Wanted: the closed end of a double-acting air cylinder, which also forms its swinging mount. We need 20,000 a year. All positions are from the pivot pin's axis, positive towards the barrel.

- Clevis 16 mm wide, pin 8 mm, ears of 10 mm radius. The same tail, 22 mm long and centred on the pin, must also take a bracket with a 22 mm hole, clamped by an M22x1.5 nut.
- G1/8 fitting at +19, square to both pin and cylinder axis, with an 8 mm stud and a 14 mm washer.
- The end of the rod, which carries a nut 11.5 mm over its corners, comes back to +29.
- Barrel 25 mm inside and 26.9 mm outside, its end bent inwards at 45 degrees to 22.4 mm diameter at +30.2, sealed by a 22x1.5 O-ring.
- Snap-in bumper, 19 mm with a 19.8 mm bead, seated at +33.75.
- 15 bar proof; end blow about 1.9 kN through the pin.
- Light, since it swings; wiped with detergent.

The pin hole and the thread have to share one tail. I turn the full M22 thread and mill two flats 15.9 mm apart, which leaves thread on both remaining arcs and 0.1 mm of play in the clevis. The thread is 18.5 mm long; a 2 mm relief and a 1.5 mm plain register, which centres the bracket, take the rest of the tail. The flats run right to the shoulder at +11, 1 mm clear of the ears. With its edges chamfered, the hole bears on 15.3 mm of pin: 1,900 / (8 x 15.3) = 16 MPa, easy for aluminium 6061-T6. Anodising protects it.

A blind 12.2 mm hole receives the rod's nut with 0.3 mm to spare at the corners. Air passes along the nut's flats. The hole runs to +17, just past the 3 mm air drilling, so the drilling opens fully and the nut never covers it.

The port sits in a flat 14.9 mm wide. The barrel's lip lies on a 45 degree flank under a rolled-over collar.

The part in FreeCAD (millimetres):

```python
"""Rear cover, drawn with its collar as rolled over the barrel's end; it is turned with a straight collar.

z = 0 is the mounting shoulder and +z points into the barrel, so a position from the pin's axis is z + 11.
"""

import math

import FreeCAD as App
import Part
from FreeCAD import Vector

BORE, STROKE = 25, 50
TRAVEL = STROKE + 0.5  # the middle of the stroke's tolerance, +1/0
EDGE = 0.3  # chamfer on turned edges
BLOCK_D, BLOCK_AF, BLOCK_L = 33.5, 30, 16
NOSE_D = 22
NOSE_L = 22
NOSE_CHAMFER = 1.1
REGISTER_L, NOSE_RELIEF_D, NOSE_RELIEF_W = 1.5, 19.7, 2  # the register centres the bracket
TAIL_AF, PIVOT_D, PIVOT_Z = 16, 8, -11
TAIL_PLAY = 0.1  # in the clevis
PORT_D = 9.73
PORT_MOUTH = 10.5
PORT_Z = 8
PORT_DEPTH, AIR_D, AIR_MOUTH = 8.5, 3, 3.4  # flat floor with the air drilling; room for an ISO 1179 stud, 8 long
PORT_RELIEF_D, PORT_RELIEF_W = 10, 2.8  # takes the tap's lead: six full turns, and no run-out to jam on
COLLAR_L = 2.5  # a 90 degree roller sinks a vee into it, which throws a ridge over the barrel's end
SPIGOT_D, SPIGOT_L, LEAD_IN = BORE - 0.05, 9, 0.7
ROLL_D, ROLL_SEAT, ROLL_ANGLE = 22.4, 0.7, 45  # groove whose flanks hold the barrel's lip both ways
ORING_ROOT, ORING_Z, ORING_W = 22.6, 21.8, 2
CHAMBER_D, CHAMBER_Z, DRILL_POINT = 12.2, 6, 140  # air way round the piston nut
BUMPER_D = 19
BUMPER_H = 3
BUMPER_PROUD = 0.75
UNDERCUT_D, UNDERCUT_W = 20, 1.3
PISTON_L = 13
BARREL_D = 26.9
FUNNEL_D, FUNNEL_L = 26.2, 1.6  # lead-in that opens wider than O-rings and piston seal
PORT_THREAD = PORT_DEPTH - PORT_RELIEF_W
BARREL_Z = BLOCK_L + COLLAR_L
WALL = (BARREL_D - BORE) / 2
LIP_Z = BARREL_Z + ROLL_SEAT
FLANK_Z = LIP_Z + (SPIGOT_D - ROLL_D) / 2 / math.tan(math.radians(ROLL_ANGLE))
INNER_Z = BLOCK_L + SPIGOT_L
BUMPER_Z = INNER_Z + BUMPER_PROUD - BUMPER_H
PISTON_Z = INNER_Z + BUMPER_PROUD + TRAVEL
BODY_L = PISTON_Z + PISTON_L + BUMPER_PROUD + INNER_Z
EYE_Y = (TAIL_AF - TAIL_PLAY) / 2
POINT_H = CHAMBER_D / 2 / math.tan(math.radians(DRILL_POINT / 2))
NOSE = [(NOSE_D / 2 - NOSE_CHAMFER, -NOSE_L), (NOSE_D / 2, NOSE_CHAMFER - NOSE_L), (NOSE_D / 2, 0),
        (BLOCK_D / 2 - EDGE, 0), (BLOCK_D / 2, EDGE)]
SPIGOT = [(SPIGOT_D / 2 - EDGE, INNER_Z), (SPIGOT_D / 2, INNER_Z - LEAD_IN), (SPIGOT_D / 2, FLANK_Z),
          (ROLL_D / 2, LIP_Z)]
BLOCK_END = [(BARREL_D / 2, BLOCK_L), (BLOCK_D / 2 - EDGE, BLOCK_L), (BLOCK_D / 2, BLOCK_L - EDGE)]
RECESS = [(BUMPER_D / 2 + EDGE, INNER_Z), (BUMPER_D / 2, INNER_Z - LEAD_IN), (BUMPER_D / 2, BUMPER_Z)]
ROLL_SIN, ROLL_COS = math.sin(math.radians(ROLL_ANGLE)), math.cos(math.radians(ROLL_ANGLE))
LIP = [(ROLL_D / 2 + back * ROLL_SIN + out * ROLL_COS, LIP_Z + back * ROLL_COS - out * ROLL_SIN)
       for back, out in ((0, (BARREL_D - FUNNEL_D) / 2), (FUNNEL_L, WALL))]
ROLLED_COLLAR = [*LIP, (BARREL_D / 2, LIP_Z), (BARREL_D / 2, BARREL_Z),
                 ((BARREL_D - COLLAR_L) / 2, BLOCK_L + COLLAR_L / 2)]


def half_section(*points):
    """A face of (radius, z) corners, to revolve about z."""
    corners = [Vector(r, 0, z) for r, z in points]
    return Part.Face(Part.makePolygon(corners + corners[:1]))


def band(outer, inner, z, width):
    """The half section of a plain ring or groove."""
    return half_section((inner / 2, z), (outer / 2, z), (outer / 2, z + width), (inner / 2, z + width))


def turned(section):
    """The solid of a half section."""
    return section.revolve(Vector(0, 0, 0), Vector(0, 0, 1), 360)


def countersink(mouth, position, direction):
    """A 90 degree cone, from its mouth to its point."""
    return Part.makeCone(mouth / 2, 0, mouth / 2, position, direction)


def cover(collar):
    """The cover before its chamber, flats and pin hole: thread, block, collar, spigot, bumper recess and port."""
    part = turned(half_section((0, -NOSE_L), *NOSE, *reversed(SPIGOT + collar + BLOCK_END), (0, INNER_Z)))
    part = part.cut(turned(band(NOSE_D, NOSE_RELIEF_D, -REGISTER_L, -NOSE_RELIEF_W)))
    part = part.cut(turned(band(BORE, ORING_ROOT, ORING_Z, ORING_W)))
    part = part.cut(turned(half_section((0, INNER_Z), *RECESS, (0, BUMPER_Z))))
    part = part.cut(turned(band(UNDERCUT_D, 0, BUMPER_Z, UNDERCUT_W)))
    part = part.common(Part.makeBox(BLOCK_AF, BLOCK_AF, BODY_L, Vector(-BLOCK_AF / 2, -BLOCK_AF / 2, -BODY_L / 2)))

    port = Vector(BLOCK_AF / 2, 0, PORT_Z)
    floor = Vector(BLOCK_AF / 2 - PORT_DEPTH, 0, PORT_Z)
    inward, outward = Vector(-1, 0, 0), Vector(1, 0, 0)
    part = part.cut(Part.makeCylinder(PORT_D / 2, PORT_THREAD, port, inward))
    part = part.cut(countersink(PORT_MOUTH, port, inward))
    part = part.cut(Part.makeCylinder(PORT_RELIEF_D / 2, PORT_RELIEF_W, floor, outward))
    part = part.cut(Part.makeCylinder(AIR_D / 2, BLOCK_AF / 2 - PORT_DEPTH, floor, inward))
    part = part.cut(countersink(AIR_MOUTH, floor, inward))
    return part.removeSplitter()


collar = ROLLED_COLLAR

part = cover(collar)
part = part.cut(turned(half_section((0, CHAMBER_Z - POINT_H), (CHAMBER_D / 2, CHAMBER_Z), (CHAMBER_D / 2, INNER_Z),
                                    (0, INNER_Z))))
flats = Part.makeCylinder(BLOCK_D / 2, NOSE_L, Vector(0, 0, -NOSE_L))
flats = flats.cut(Part.makeBox(BLOCK_D + 1, 2 * EYE_Y, NOSE_L, Vector(-(BLOCK_D + 1) / 2, -EYE_Y, -NOSE_L)))
part = part.cut(flats)
part = part.cut(Part.makeCylinder(PIVOT_D / 2, TAIL_AF, Vector(0, -TAIL_AF / 2, PIVOT_Z), Vector(0, 1, 0)))
for side in (1, -1):
    part = part.cut(countersink(PIVOT_D + 2 * EDGE, Vector(0, side * EYE_Y, PIVOT_Z), Vector(0, -side, 0)))

result = part.removeSplitter()
Part.show(result)
```
